Two covers, preferably alike, are to close a robot's waist between the pelvis and the tilting trunk. Heights count from the centre about which the trunk tilts, 30 degrees forward and back and 25 sideways: the trunk's round hem has an inside radius of 81 mm at height -12, the pelvis ends at height -77 with a radius of 68 mm and turns 90 degrees each way under the collar, its frame reaches up inside, with corners at radius 59 mm up to height -36 and six screw heads on a 78 mm circle up to height -33.8, and the trunk's frame comes down at the sides in a roll, so the cover must stay below height 8 there. The part may be fixed to flat faces 32 mm left and right of the middle, at height -29, 18 mm before and behind the centre line; it carries no load, should hide the mechanism as far as the frame allows, and is needed 4,000 times a year.

The hem swings on a sphere of about 82 mm radius round the tilt centre. The collar's upper part is therefore a sphere of 80 mm, which keeps the gap near 2 mm in every direction, up to about 29 degrees of tilt. Below, it narrows to 63 mm, which leaves 2 mm round the pelvis's frame inside, and flares to 67.5 mm to meet the pelvis, 1.1 mm above it at front and back and 1.9 mm at the sides.

The sphere runs down to height -49, where it meets the 63 mm neck; that leaves 1.1 mm in full pitch. If it ended at height -40, the hem would come down beyond it past 22 degrees, to where the collar would bend into its neck, and in full pitch it would touch there.

Split front to back through the middle, both halves are the same, so one mould for PC-ABS serves. The wall is 2 mm. Two long bosses reach in to the flat faces, with M3 heads deep in wells that open in the direction of pull. Round bosses would pass only 0.2 mm over the pelvis's screw heads, and the play of the M3 screws can use that up. Their undersides are therefore flat at height -33, out to 40 mm from the middle; that gives 0.8 mm of room and leaves 0.7 mm of wall under the wells.

The top edge is 22 mm high at front and back and drops to about 6 mm at the sides for the frame. The price is that the hem lifts clear past about 17 degrees of pitch or 12 of roll, and a slit opens there. In pitch it starts some 46 mm beside the middle, where the edge is already low; at the middle itself the hem covers up to 24 degrees.

At full tilt the slit is 15 mm wide in pitch, 18 mm in roll and up to 20 mm with both together. It takes a finger, and the hem shears it against the collar's edge on the way back. The controller must therefore hold the tilt to 11 degrees in any direction while anyone is within reach.

Nor does the collar clear every mixed tilt: in full roll with 10 degrees of pitch, a corner of the trunk's frame comes down to height 5 and strikes the side edge. The controller must keep pitch and roll together within an ellipse of 30 by 25 degrees, which leaves about 1 mm.

The model, in CadQuery:

```python
"""Waist collar, the left cover. The origin is the waist's cross, the centre about which the trunk tilts; x is forward, y left, z up."""

import math
import cadquery as cq

WAIST_UP = 165  # hip pitch axis to waist cross
WALL = 2
SEAM = 0.4  # between fixed covers
DRAFT = 0.011
PELVIS_ROWS = [(-62, -6, 5, 25, 2.2), (-61, -15, 13, 60, 2.2), (-58, -29, 25, 94, 2.2), (-52, -44, 39, 118, 2.2), (-42, -61, 53, 136, 2.2), (-29, -75, 63, 144, 2.2), (0, -82, 72, 145, 2.2),
               (30, -81, 73, 132, 2.2), (55, -76, 72, 106, 2.2), (72, -72, 70, 84, 2.1), (88, -68, 68, 68, 2)]
WAIST_R, WAIST_DOME = 63, 80  # at its narrowest, and over the ball on which the trunk's hem closes
FAR = 600


def polar(r, angle, u=0, v=0):
    return u + r * math.cos(math.radians(angle)), v + r * math.sin(math.radians(angle))


def taper(d, at):
    """A boss, well or socket that widens from at, along y, by its draft."""
    return cq.Workplane(obj=cq.Solid.makeCone(d / 2, d / 2 + 200 * DRAFT, 200, cq.Vector(*at), cq.Vector(0, 1, 0)))


CLEAR = {2: 2.4, 2.5: 2.9, 3: 3.4, 4: 4.5, 5: 5.5, 6: 6.6}
COUNTERBORE = {2.5: 5.2, 3: 6.4, 4: 8.2, 5: 10.2, 6: 11}
BOSS_FLOOR = 3

YOKE_DROP = 33
WAIST_FIXINGS = [(x, 32, 4 - YOKE_DROP) for x in (18, -18)]

WAIST_HEM = PELVIS_ROWS[-1][0] + 1 - WAIST_UP
WAIST_TOP = (22, 7)  # before and behind, and at the sides, where the trunk's frame comes down in a roll


def waist_form(inset):
    """It rises from the pelvis, and swells to a ball about the waist's cross."""
    r, dome, foot = WAIST_R - inset, WAIST_DOME - inset, WAIST_HEM - inset / 5
    start, top = (r, -math.sqrt(dome ** 2 - r ** 2)), polar(dome, 18 + inset)  # the ball runs down to the neck, so that the hem clears it in full pitch
    return (
        cq.Workplane(cq.Plane(origin=(0, 0, 0), xDir=(0, -1, 0), normal=(-1, 0, 0)))
        .spline([(PELVIS_ROWS[-1][3] - 0.5 - inset, foot), (r, -60), start], tangents=[(-0.5, 1), (0, 1), (0, 1)])
        .threePointArc((dome, 0), top)
        .lineTo(0, top[1])
        .lineTo(0, foot)
        .close()
        .revolve(360, (0, 0, 0), (0, 1, 0))
    )


high, low = WAIST_TOP
side = (
    cq.Workplane("YZ")
    .polyline([(SEAM / 2, WAIST_HEM + 0.1), (100, WAIST_HEM + 1.3), (100, low - 2), (42, low), (22, high - 1), (SEAM / 2, high)])
    .close()
    .extrude(FAR, both=True)
    .edges(cq.selectors.BoxSelector((-1, 21, low - 1), (1, 43, high)))
    .fillet(30)
)
collar = waist_form(0).cut(waist_form(WALL)).intersect(side)

# Bosses with the screws' heads sunk in them
for x, y, z in WAIST_FIXINGS:
    collar = collar.union(taper(COUNTERBORE[3] + 2.6, (x, y, z)).intersect(waist_form(WALL / 2)))
for x, y, z in WAIST_FIXINGS:
    hole = cq.Workplane("XZ", origin=(x, y, z)).circle(CLEAR[3] / 2).extrude(-BOSS_FLOOR)
    collar = collar.cut(taper(COUNTERBORE[3], (x, y + BOSS_FLOOR, z))).cut(hole)

# the bosses are flat below, to pass over the pelvis's screw heads
collar = collar.cut(
    cq.Workplane("YZ")
    .polyline([(30, -40), (40, -40), (40, -YOKE_DROP), (30, 10 * DRAFT - YOKE_DROP)])
    .close()
    .extrude(30, both=True)
)

result = collar
```
